On the flank of an outdoor robot, this housing brings the main battery switch, a reset button and a charging socket out to the operator's hand. 200 a year.

Datum: centre of the wall panel; x along the robot, y vertical, z outward.
- The wall has six M4 threads at x -91, 0 and 91, y ±19, and two openings 73 × 38 centred at x ±45.5. A foam gasket 200 × 56, squeezed to 2 mm, lies on it.
- Behind the wall only 22 mm is free, for leads.
- Main switch: 22 mm panel fitting with a 36 × 36 body that ends 48 mm behind the panel's face; its knob stands 26 mm out.
- Button M16 and socket M22, both 30 mm deep, with collars of 21 and 27.
- Room: 240 × 100, and 110 outward including the knob.
- Rain, road spray and knocks; 48 V inside.

Live battery poles behind a wet, knocked surface call for an insulating, flame-retardant, tough plastic: PC-ABS V0, injection moulded. Two pods stand on one 200 × 56 flange. The 12 mm between them leaves the middle screws reachable from outside, which a single long pod would cover.

The pods are 64 high. With the gasket that puts the panel face 66 off the wall, so 18 mm remains behind the 48 mm deep switch for bending its leads. At 48 wide, the tapered pod still clears the switch body by about 1 mm a side.

Walls are 3 mm throughout, so they cool evenly. The pods taper by 2 degrees inside and out, and every hole lies along the direction of opening, so a plain two-part tool without slides will do. That keeps the tool affordable at 200 a year. The switch has a pod of its own; button and socket share the other, 33 apart.

CAD program (build123d, mm):

```python
"""Switch box: a pod for the main switch, and one for the reset button and the charging socket. Here z = 0 is the flange's back, 2 mm off the wall panel on the squeezed gasket."""

from build123d import *

SHEET = 3
HATCH = (200, 56)
HATCH_LAP = 18
SWITCH_BOX_H, POD, POD_R, POD_DRAFT, BOX_FITTINGS = 64, (79, 48, 9), 4, 2, [(-64, 16), (-31, 22)]  # on the right side, between the wheels; the places and threads of the reset button and the charging socket
SPACER_HOLE = 7.6
CLEAR = {3: 3.4, 4: 4.5, 5: 5.5, 6: 6.6, 8: 9}
SUNK = (Align.CENTER, Align.CENTER, Align.MAX)


def drilled(places, d, depth):
    with Locations(*places):
        Cylinder(d / 2, depth, align=SUNK, mode=Mode.SUBTRACT)


HATCH_SCREWS = [(x * (HATCH[0] - HATCH_LAP) / 2, y * (HATCH[1] - HATCH_LAP) / 2) for x in (-1, 0, 1) for y in (-1, 1)]
HATCH_OPENINGS = [(x * (HATCH[0] - HATCH_LAP) / 4, 0, (HATCH[0] - 3 * HATCH_LAP) / 2, HATCH[1] - HATCH_LAP) for x in (-1, 1)]


def cut_out(place, openings, depth):
    """Rounded openings (x, y, width, height) in a face."""
    with BuildSketch(Plane(place)) as sketch:
        for x, y, *size in openings:
            with Locations((x, y)):
                RectangleRounded(*size, 5)
    extrude(sketch.sketch, amount=-depth, mode=Mode.SUBTRACT)


def lid(size, screws, t, openings=()):
    """A flat cover; or, with openings, its gasket, which holds a spacer at each screw."""
    with BuildPart() as part:
        with BuildSketch():
            RectangleRounded(*size, 6)
        extrude(amount=t)
        drilled([Pos(x, y, t) for x, y in screws], SPACER_HOLE if openings else CLEAR[4], t)
        if openings:
            cut_out(Pos(0, 0, t), openings, t)
    return part.part


def switch_pods(inset=0):
    with BuildPart() as pods:
        with BuildSketch():
            with Locations(*[opening[:2] for opening in HATCH_OPENINGS]):
                RectangleRounded(POD[0] - 2 * inset, POD[1] - 2 * inset, POD[2] - inset)
        extrude(amount=SWITCH_BOX_H - inset, taper=POD_DRAFT)
        fillet(pods.edges().group_by(Axis.Z)[-1], POD_R - inset)
    return pods.part


with BuildPart() as box:
    add(lid(HATCH, HATCH_SCREWS, SHEET))
    add(switch_pods())
    add(switch_pods(SHEET), mode=Mode.SUBTRACT)
    drilled([Pos(HATCH_OPENINGS[1][0], 0, SWITCH_BOX_H)], 22.3, SHEET)  # for a 22 mm switch
    for x, d in BOX_FITTINGS:
        drilled([Pos(x, 0, SWITCH_BOX_H)], d + 0.3, SHEET)

result = box.part
```
